Front structural tray of a spraying drone; 8,000 a year. Datum: rotor centre at ground level, x forward, z up, mm.

- Two arm forks seat at (178, ±178, 356), facing outward 48° from x: 25 mm spigot, four M5 at ±12.5 × ±13, turned 20° about the arm. Each rotor lifts up to 135 N, 481 mm from this face.
- Two 25 × 40 rails, centred on y = ±142.5, tops at z = 380, reach forward to x = 120. M5 bolts at x = 89 and 111, y = ±148.5.
- A 2.5 mm corner plate lies on each rail joint at z = 380, with four M4 into the tray.
- Two upright 18 mm legs enter from below at (183, ±141); M4 cross bolts at z = 311.
- Circuit boards sit inside. Pumps, meter and camera hang from z = 328 on M4 screws.
- A nose cover stands on the rim at z = 380: M4 screws from above at (129, ±182), 3.5 mm tapping screws from below at (308, ±48). A chin cover is held from below by M4 screws at (222, ±68).
- The tank's front reaches x = 101 between y = ±116 below z = 380, and x = 116 above it. Its guide, with corners rounded 6 mm, fills out to x = 78 and y = ±128 behind the horns.
- Outdoors, wet, with farm chemicals.

The tray has to turn two arm moments of 135 N × 0.481 m = 65 N m into the rails, and also carry boards and pumps. One A380 die casting does all of it, parted at the rim, with a slide for each slanting fork face.

Floor and general walls are 2 mm. The fork pads are 6.3 mm at the rim and thicken downward with the draft, because the M5 threads are there: taken as a couple across 26 mm, two screws pull about 1.2 kN each. A wall of about 6 mm leads from each pad to the first post under the corner plate.

Two horns reach back under the rails, with ribs at the bolts, and leave the tank's space free between them. Each leg gets a socket below the floor, 24 mm square outside. Bosses for boards and hung units rise from the floor. Holes drain the horns. The last pocket of each, 5 mm of floor between the end wall and the rib at x = 89, has a 4 mm drain of its own at (84, ±135); without it the pocket would hold over 1 ml. The fork bores and the threads are drilled in one jig after casting.

The model, in CadQuery:

```python
"""Front frame."""

import math
import cadquery as cq

ARM_Z = 356
FRONT_ROTOR = (500, 535)
FRONT_HEADING = 48  # of the arms, from the long axis
FRONT_ARM = 455  # hinge face to rotor
FRONT_CANT = 20  # the front arms fold back and up
FORK_LENGTH = 26
FORK_SCREWS = [(x, y) for x in (-12.5, 12.5) for y in (-13, 13)]
SPIGOT_D = 25
FRAME_BOTTOM, RIM, FRAME_WALL, FORK_PAD, DRAFT = 328, 380, 2, 6.3, 1.5
BOSS_TOP = FRAME_BOTTOM + 9
RAIL_WIDTH = 25
RAIL_HEIGHT = 40
RAIL_Y = 142.5
RAIL_BOLTS = (89, 111)
RAIL_BOLT_Y = RAIL_Y + 6
HORN_IN, HORN_OUT, FRONT_HORN, FRONT_WALL = 123, 162, 78, 119
NOSE_EAR, NOSE_BOSS, CHIN_SCREW = (129, 182), (308, 48), (222, 68)
GUSSET_POST = 8.4
BUTTRESS_WALL, BUTTRESS_LENGTH, BUTTRESS_CORE = 6, 26, (141.5, 175.5)
GUSSET_POSTS = [(130, 160, 135), (144, 173, 135), (128, 115, 180), (128, 98, 180)]  # each with the way to its wall
FRONT_GROMMET, GROMMET_HOLE = (202, 0), 20  # where the casting's sprue is drilled out
FRONT_BOARD_X = 162
BOARD_SCREWS = [(x, y) for x in (-24, 24) for y in (-44, 44)]
SPRAY_MODULE_X = 249
CAMERA_FRONT = 280
CAMERA_SPAN = 18
GEAR_X = 13
LEG_D = 18
LEG_TOP = (170, 141)
SOCKET_MOUTH = 298
LEG_BOLT_Z = 311
LEG_FLATS = 24
PUMP_X = 250
PUMP_Y = 36
PUMP_FEET = [(-58, 26), (-24, -26)]
METER_X, METER_SPAN, FRONT_TEE = 134, 56, (150, -92)
SIDES = (-1, 1)
MIDDLE = [(0, 0)]
CLEAR = 3.9
THREAD_PITCH = {4: 0.7}
RUN_OUT = 2  # a blind hole is drilled so much deeper than it is tapped


def sin(degrees):
    return math.sin(math.radians(degrees))


def cos(degrees):
    return math.cos(math.radians(degrees))


def tan(degrees):
    return math.tan(math.radians(degrees))


def arm_root(left):
    """The plane of an arm's root (z along the arm, x toward the pin)."""
    along = cq.Vector(cos(FRONT_HEADING), left * sin(FRONT_HEADING), 0)
    to_pin = cq.Vector(-sin(FRONT_HEADING), left * cos(FRONT_HEADING), 0) * cos(FRONT_CANT) + cq.Vector(0, 0, sin(FRONT_CANT))
    centre = cq.Vector(FRONT_ROTOR[0], left * FRONT_ROTOR[1], ARM_Z)
    return cq.Plane(centre - along * (FRONT_ARM + FORK_LENGTH), to_pin, along)


roots = {left: arm_root(left) for left in SIDES}


def rectangle(length, width, x=0, y=0):
    return [(x + a * length / 2, y + b * width / 2) for a, b in ((1, -1), (1, 1), (-1, 1), (-1, -1))]


def mirrored(half):
    """An outline, or a set of spots, from its left half."""
    return [*half, *[(p[0], -p[1], *p[2:]) for p in reversed(half)]]


def outline(corners, radius, z=0, inset=0):
    """A closed anticlockwise wire with round corners; a corner's third number is a radius of its own."""
    spots, runs = [cq.Vector(c[0], c[1], z) for c in corners], []
    for k, spot in enumerate(spots):
        come, go = (spot - spots[k - 1]).normalized(), (spots[(k + 1) % len(spots)] - spot).normalized()
        turn = math.atan2(come.cross(go).z, come.dot(go))
        inward = cq.Vector(0, 0, 1).cross(come + go).normalized()
        spot = spot + inward * (inset / math.cos(turn / 2))
        r = corners[k][2] if len(corners[k]) > 2 else radius
        r = r and max(r - inset * math.copysign(1, turn), 0.4)
        lead, bulge = r * math.tan(abs(turn) / 2), math.copysign(r / math.cos(turn / 2) - r, turn)
        runs.append([spot - come * lead, spot + inward * bulge, spot + go * lead] if r else [spot])
    edges = []
    for k, run in enumerate(runs):
        edges.append(cq.Edge.makeLine(runs[k - 1][-1], run[0]))
        if len(run) > 1:
            edges.append(cq.Edge.makeThreePointArc(*run))
    return cq.Wire.assembleEdges(edges)


def prism(corners, radius, z0, z1, draft=0, inset=0, plane=cq.Plane.XY()):
    """An outline drawn at z0 and extruded to z1, narrowing by the draft."""
    ends = [outline(corners, radius, z0, inset), outline(corners, radius, z1, inset + abs(z1 - z0) * tan(draft))]
    return cq.Workplane(obj=cq.Solid.makeLoft(ends, True).moved(cq.Location(plane)))


def pegs(spots, diameter, z0, z1, draft=0, plane=cq.Plane.XY()):
    """Round bosses that have their diameter at z0 and narrow toward z1."""
    height = abs(z1 - z0)
    if draft:
        peg = cq.Solid.makeCone(diameter / 2, diameter / 2 - height * tan(draft), height)
    else:
        peg = cq.Solid.makeCylinder(diameter / 2, height)
    feet = [cq.Plane((x, y, z0), (cos(37), sin(37), 0), (0, 0, z1 - z0)) for x, y in spots]
    return cq.Workplane("XY").newObject([peg.moved(cq.Location(plane) * cq.Location(foot)) for foot in feet])


def drilled(spots, diameter, z, depth, plane=cq.Plane.XY()):
    """Holes from height z of a plane, up or (with a negative depth) down."""
    return pegs(spots, diameter, z - math.copysign(0.5, depth), z + depth, plane=plane)


def blind(spots, diameter, z, depth):
    """Blind tapped holes, down from height z."""
    core = (diameter - THREAD_PITCH[diameter]) / 2
    profile = [(0, 0.5), (diameter / 2, 0.5), (diameter / 2, -depth), (core, -depth),
               (core, -depth - RUN_OUT), (0, -depth - RUN_OUT - core / tan(59))]
    tool = cq.Workplane("XZ").polyline(profile).close().revolve(360, (0, 0, 0), (0, 1, 0)).val()
    return cq.Workplane("XY").newObject([tool.moved(cq.Location(cq.Vector(x, y, z))) for x, y in spots])


def fork_pad(inset):
    """The two corners of the frame's left fork face, from nose to tail."""
    along = roots[1].zDir
    middle, across = roots[1].origin - along * inset, cq.Vector(-along.y, along.x, 0)
    return [(p.x, p.y, 3) for p in (middle - across * 31, middle + across * 31)]


def frame_plan(inset):
    return mirrored([(291, 60), (236, 82), (203, 86), *fork_pad(inset), (FRONT_WALL, HORN_OUT), (FRONT_HORN, HORN_OUT), (FRONT_HORN, HORN_IN), (FRONT_WALL, HORN_IN)])


floor, legs = FRAME_BOTTOM + FRAME_WALL, mirrored([(GEAR_X + LEG_TOP[0], LEG_TOP[1])])
rail_bolts = mirrored([(x, RAIL_BOLT_Y) for x in RAIL_BOLTS])

# Spots for M3 screws from above, and for M4 screws from below
above = [(c + x, y) for c in (FRONT_BOARD_X, SPRAY_MODULE_X) for x, y in BOARD_SCREWS]
below = mirrored([FRONT_TEE, CHIN_SCREW, (METER_X, METER_SPAN), (CAMERA_FRONT, CAMERA_SPAN), *[(PUMP_X + x, PUMP_Y + y) for x, y in PUMP_FEET]])

room = prism(frame_plan(FORK_PAD - FRAME_WALL), 6, RIM, floor, DRAFT, FRAME_WALL)
for x, y, turn in mirrored(GUSSET_POSTS):
    post = cq.Plane((x, y, 0), (cos(turn), math.copysign(sin(turn), y), 0), (0, 0, 1))
    room = room.cut(prism(mirrored([(16, GUSSET_POST / 2, 0), (-GUSSET_POST / 2, GUSSET_POST / 2)]), 4, RIM, floor, -1, plane=post))
for left, root in roots.items():  # a thicker wall leads the fork's thrust from its pad to the first post
    x, y, _ = max(fork_pad(0), key=lambda corner: corner[1])
    wall = cq.Plane((x, left * y, 0), root.zDir, (0, 0, 1))
    room = room.cut(prism(rectangle(2 * BUTTRESS_LENGTH, 2 * BUTTRESS_WALL), 0, RIM, floor, -DRAFT, plane=wall))

tray = prism(frame_plan(-2), 6, RIM, FRAME_BOTTOM, DRAFT)
for side in SIDES:  # a screw ear on each side, reaching from its hole toward the wall
    ear = cq.Plane((NOSE_EAR[0], side * NOSE_EAR[1], 0), (cos(-47), side * sin(-47), 0), (0, 0, 1))
    tray = tray.union(prism(rectangle(18, 12, 3), 5, RIM, RIM - 7, 3, plane=ear))
tray = tray.union(prism(rectangle(30, 2 * NOSE_BOSS[1] + 12, NOSE_BOSS[0] - 9), 5, RIM, RIM - 2.5, 3))  # the ledge under the cover's bosses
tray = tray.cut(room)
for root in roots.values():
    tray = tray.cut(cq.Workplane(root).rect(110, 110).extrude(5))
for x, y in legs:
    tray = tray.union(prism(rectangle(LEG_FLATS, LEG_FLATS, x, y), 8, FRAME_BOTTOM + 1, SOCKET_MOUTH, 0.75, (LEG_BOLT_Z - FRAME_BOTTOM - 1) * tan(0.75)))
for side in SIDES:  # rail notches
    tray = tray.cut(prism(rectangle(10, RAIL_WIDTH + 0.4, FRONT_HORN, side * RAIL_Y), 0, RIM - RAIL_HEIGHT - 0.5, RIM, -3))
tray = tray.cut(pegs(legs, LEG_D + 0.1, FRAME_BOTTOM, SOCKET_MOUTH, -0.75))
tray = tray.cut(pegs(mirrored([BUTTRESS_CORE]), 6.5, FRAME_BOTTOM, FRAME_BOTTOM + 26, 2))  # cored where the thicker wall meets its post
tray = tray.union(pegs(rail_bolts, 11, floor - 1, RIM - RAIL_HEIGHT, 3))
for x, y in rail_bolts:  # ribs lead the rail's moment into the horn's walls
    tray = tray.union(prism(rectangle(5, HORN_OUT - HORN_IN - 4.4, x, math.copysign(RAIL_Y, y)), 0, floor - 1, RIM - RAIL_HEIGHT - 0.5, 3))
tray = tray.union(pegs(above, 7.5, floor - 1, BOSS_TOP, 3))
tray = tray.union(pegs(below, 8.8, floor - 1, BOSS_TOP, 3))
tray = tray.cut(pegs(mirrored([NOSE_BOSS]), CLEAR, RIM - 2.5, RIM, -3))
drains = mirrored([(FRONT_HORN + x, RAIL_Y + y) for x, y in ((6, -7.5), (22, 12), (43, 12))])  # one for each pocket of the horn
tray = tray.cut(pegs(drains, 4, FRAME_BOTTOM, floor, -3))

tray = (
    tray.cut(drilled([FRONT_GROMMET], GROMMET_HOLE, floor, SOCKET_MOUTH - floor))
    .cut(drilled(above, 3, BOSS_TOP, -9))
    .cut(drilled(below, 4, FRAME_BOTTOM, 9))
    .cut(drilled(rail_bolts, 5, FRAME_BOTTOM, 12))
    .cut(drilled(mirrored([NOSE_EAR]), 4, RIM, -7))
    .cut(blind(mirrored([post[:2] for post in GUSSET_POSTS]), 4, RIM, 9))
)
for root in roots.values():
    tray = tray.cut(drilled(MIDDLE, SPIGOT_D, 0, -8.5, root)).cut(drilled(FORK_SCREWS, 5, 0, -8.5, root))
leg_bolts = [(side * LEG_TOP[1], LEG_BOLT_Z) for side in SIDES]
tray = tray.cut(drilled(leg_bolts, 4.2, GEAR_X + LEG_TOP[0] + LEG_FLATS / 2, -LEG_FLATS - 0.5, cq.Plane.named("YZ")))

result = tray
```
